- Encloses one side of a drone's motor pod, keeping spray and fingers off wires and windings.
- Datum: where rotor axis (z) and arm axis (x, outward) cross. This part covers y > 0; its partner meets it at y = 0.
- Mount: a wall with its face at y 32 and M4 threads at x −34, z ±36.
- Motors above and below: a magnet ring 113 mm across spins from |z| = 57 outward; a fan and its flange, 128 mm across, begin at |z| = 102.
- A controller 56 mm wide (z ±28), reaching to y 50.5, enters from inboard as far as x −56.
- The arm's tube ends at x −14. Thick wires leave it there and must turn back toward the controller, needing room to about x 60.
- Rotor wash, chemicals, hose washing, transport knocks.
- Make 240,000 a year.

The shell must clear a spinning ring, yet leave no easy way in for spray. It runs to |z| = 72, so it overlaps the ring by 15 mm, and its mouth clears the ring by about 2 mm at the tightest place. It stops 30 mm short of the fan's flange.

Between the motors it swells to y 66 and, outboard, to x 92, where the wires turn back. A notch in the inboard end, 59 mm wide at the seam, lets the controller in. Notch and controller both taper by 1° of draft, which leaves about 0.9 mm each side where the controller stands, from y 32 to 50.5.

Two M4 screws sit in wells that reach down to the mounting wall, so the skin isn't drawn in when they are tightened.

I mould it in unfilled PA6, which takes knocks, with a wall of 2 to 2.4 mm. Parting it on the plane where the halves meet leaves it open toward the core, without slides. The same shell, turned half round the arm's axis, makes the other side.

The part in build123d (millimetres):

```python
"""Pod shell."""

import math
from build123d import *

BOTH = (1, -1)
DRAFT = 1
BASE_OUT = 32
SHELL_SCREW = (-34, 36)
POD_WALL, POD_TOP, POD_BAND = 2.2, 72, 30
ESC_HALF = 28
ESC_FLOOR = 48
ESC_WALL = 2.5


def tan(degrees):
    return math.tan(math.radians(degrees))


def oblong(x0, x1, y0, y1, r=0):
    return [(x0, y0, r), (x1, y0, r), (x1, y1, r), (x0, y1, r)]


def sketch(corners, inset=0, z=0):
    """The face inside corners (x, y) or (x, y, radius), drawn in by inset."""
    points = [Vector(c[0], c[1], z) for c in corners]
    sense = math.copysign(1, sum(a.cross(b).Z for a, b in zip(points, points[1:] + points[:1])))
    turns = []
    for k, (p, corner) in enumerate(zip(points, corners)):
        a, b = (p - points[k - 1]).normalized(), (points[(k + 1) % len(points)] - p).normalized()
        p += Vector(0, 0, sense).cross(a + b) * (inset / (1 + a.dot(b)))
        if len(corner) > 2 and corner[2]:
            r, half = max(corner[2] - inset * math.copysign(1, sense * a.cross(b).Z), 0.2), math.acos(a.dot(b)) / 2
            turns.append([p - a * r * math.tan(half), p + (b - a).normalized() * r * (1 / math.cos(half) - 1), p + b * r * math.tan(half)])
        else:
            turns.append([p])
    edges = []
    for turn_, following in zip(turns, turns[1:] + turns[:1]):
        edges += [Edge.make_three_point_arc(*turn_)] if len(turn_) > 1 else []
        edges.append(Edge.make_line(turn_[-1], following[0]))
    return Face(Wire(edges))


def prism(corners, z0, z1, draft=DRAFT, inset=0, on=Plane.XY, back=None):
    """The outline at z0 drawn to z1 with draft, and to the other side as far as back."""
    if not draft:
        z0 = z0 if back is None else back
        return Solid.extrude(on * sketch(corners, inset, z0), on.z_dir * (z1 - z0))
    levels = (z0, z1) if back is None else (back, z0, z1)
    return Solid.make_loft([on * sketch(corners, inset + abs(z - z0) * tan(draft), z).outer_wire() for z in levels], ruled=True)


def spun(profile, on=Plane.XY):
    """The profile (radius, z) turned about z."""
    return on * Solid.revolve(Plane.XZ * sketch(profile), 360, Axis.Z)


def cone(at, d, z0, z1, draft=DRAFT, on=Plane.XY, back=None):
    """A round post of diameter d at z0 that narrows toward z1, and toward back."""
    levels = (z0, z1) if back is None else (back, z0, z1)
    return on * spun([(0, levels[0]), *[(d / 2 - abs(z - z0) * tan(draft), z) for z in levels], (0, z1)], Plane((at[0], at[1], 0)))


def trim(*sizes, **more):
    add(prism(*sizes, **more), mode=Mode.INTERSECT)


def bores(places, *sizes, **more):
    add([cone(at, *sizes, **more) for at in places], mode=Mode.SUBTRACT)


POD_SIDE = Plane((0, 0, 0), (1, 0, 0), (0, 1, 0))
POD_WELLS = [(SHELL_SCREW[0], s * SHELL_SCREW[1]) for s in BOTH]


def pod_body(wall=0):
    """Half the pod: round at the motors, square toward the controllers, bulging outboard over the wires."""
    neck = [(-61.5, -3), (-60.4, 60.5, 58), (58.4, 60.5, 58), (59.5, -3)]
    band = [(-61.5, -3), (-60.3, 66, 22), (91, 66, 52), (92.5, -3)]
    rows = [(neck, -POD_TOP - 3), (band, -POD_BAND), (band, POD_BAND), (neck, POD_TOP + 3)]
    return Solid.make_loft([sketch([(c[0], c[1] if c[1] > 0 else c[1] - 2 * wall, *c[2:]) for c in corners], 1.1 * wall, z).outer_wire() for corners, z in rows], ruled=True)


def pod_notch():
    return prism(oblong(-70, -46, -ESC_HALF - 1.5, ESC_HALF + 1.5, 2), -1, ESC_FLOOR + ESC_WALL + 1, on=POD_SIDE)


with BuildPart() as shell:
    add(pod_body())
    add(pod_body(POD_WALL) - [cone(at, 15, 70, BASE_OUT, on=POD_SIDE) for at in POD_WELLS], mode=Mode.SUBTRACT)
    trim(oblong(-80, 110, -POD_TOP, POD_TOP), 0, 80, 0.7, on=POD_SIDE)
    bores(POD_WELLS, 11, 70, BASE_OUT + POD_WALL, on=POD_SIDE)
    bores(POD_WELLS, 4.5, 40, 30, 0, POD_SIDE)
    add(pod_notch(), mode=Mode.SUBTRACT)

result = shell.part
```
